The open back of a robot's upper arm needs a light, smooth closure, 200 a year, against dust and fingers. The arm's two side plates measure 76 mm over their outer faces; measured from the closure's middle, M3 threads for it lie at ±52 mm along the arm, 3 mm below the back edges, and cap-screw heads 5.5 mm across stand out 3 mm at ±26 and ±78 mm on the same line. When the arm is fully raised, an upright motor leaves 11 mm above the back edges at 90 mm toward the shoulder, rising to 17 mm at 48 mm. There is no load beyond a hand's touch.

With 200 a year and a shape that slopes on all sides, a mould isn't worth its cost. Printing in PA12 powder needs no tool and no supports inside the shell, and the surface can be smoothed and painted.

The shell is 180 mm long with 1.5 mm side walls. Its skirts reach 8.5 mm down over the plates, far enough to take the four fixing holes at ±52 mm. They stand 76.6 mm apart inside, 0.6 mm more than the width over the plates. A print of this size can come out 0.3 mm narrower, so at 76 mm it could be 0.3 mm too tight, before any paint; at 76.6 mm, 0.3 mm is still left for the paint. Outside, the shell is 79.6 mm wide, which keeps the walls at 1.5 mm.

The eight cap-screw heads would lie under the skirts, so each gets a 6.6 mm wide notch, open at the bottom. The cover then goes on without loosening the arm's own screws.

The back rises to a hipped ridge, which stiffens the thin roof. It is only 10 mm high, because the motor leaves 17 mm where the full height begins; about 7 mm remains free. Toward the shoulder, where there is less room, the ridge slopes down with it.

CAD program (CadQuery, mm):

```python
"""Upper cover, z = 0 on the side plates' back edges. Its ridge is kept low, so that it clears the upright motor when the arm is fully raised"""

import cadquery as cq

CLEARANCE = {3: 3.4, 4: 4.5, 5: 5.5, 6: 6.6}
CORNER_R = 5
PLATE_T = 6
UPPER_IN = 32
UPPER_OUT = UPPER_IN + PLATE_T
ARM_MIDDLE = 127
TIE_AT = 52
TIE_PITCH = 26
TIE_MIDDLES = [ARM_MIDDLE - TIE_AT, ARM_MIDDLE + TIE_AT]
TIE_SCREWS = [u + way * TIE_PITCH for u in TIE_MIDDLES for way in (-1, 1)]
SHELL_L, SHELL_T, SHELL_SKIRT, SHELL_NOTCH = 180, 1.5, 8.5, 6.6
SHELL_PLAY = 0.3  # on each side of the arm, for the print's spread and the paint
SHELL_RIDGE = [(0, 180, 1.0, 1.5), (7, 150, 0.7, 8), (14, 118, 0.34, 7), (17.5, 96, 0.12, 3)]  # height before it is multiplied by the steepness, length, share of the width, corner


def ridge(half_width, steepness, lift, inset):
    """A cover's hipped ridge, lofted through its level sections."""
    sections = []
    for height, length, share, corner in SHELL_RIDGE:
        section = (
            cq.Sketch()
            .rect(length - 2 * inset, 2 * (half_width + SHELL_T) * share - 2 * inset)
            .vertices()
            .fillet(min(corner, (half_width + SHELL_T) * share - inset - 0.5))
            .reset()
            .faces()
            .val()
        )
        sections.append(section.moved(cq.Location((0, 0, steepness * height + lift))).outerWire())
    return cq.Workplane(obj=cq.Solid.makeLoft(sections))


half_width = UPPER_OUT + SHELL_PLAY
steepness = 0.5

screw_holes = (
    cq.Workplane("XZ")
    .pushPoints([(-TIE_AT, -PLATE_T / 2), (TIE_AT, -PLATE_T / 2)])
    .circle(CLEARANCE[3] / 2)
    .extrude(2 * half_width, both=True)
)
notches = (
    cq.Workplane("XZ")
    .pushPoints([(u - ARM_MIDDLE, -PLATE_T / 2 - SHELL_SKIRT / 2) for u in TIE_SCREWS])
    .slot2D(SHELL_SKIRT + SHELL_NOTCH, SHELL_NOTCH, 90)
    .extrude(2 * half_width, both=True)
)
inside = cq.Workplane("XY").box(2 * SHELL_L, 2 * half_width, 2 * SHELL_SKIRT).translate((0, 0, -SHELL_SKIRT))

cover = (
    cq.Workplane("XY", origin=(0, 0, -SHELL_SKIRT))
    .box(SHELL_L, 2 * (half_width + SHELL_T), SHELL_SKIRT + SHELL_T, centered=(True, True, False))
    .edges("|Y and <Z")
    .fillet(CORNER_R)
    .cut(screw_holes)
    .cut(notches)
    .cut(inside)
    .union(ridge(half_width, steepness, SHELL_T, 0.1))
    .cut(ridge(half_width, steepness, -0.1, SHELL_T + 0.5))
)

result = cover
```
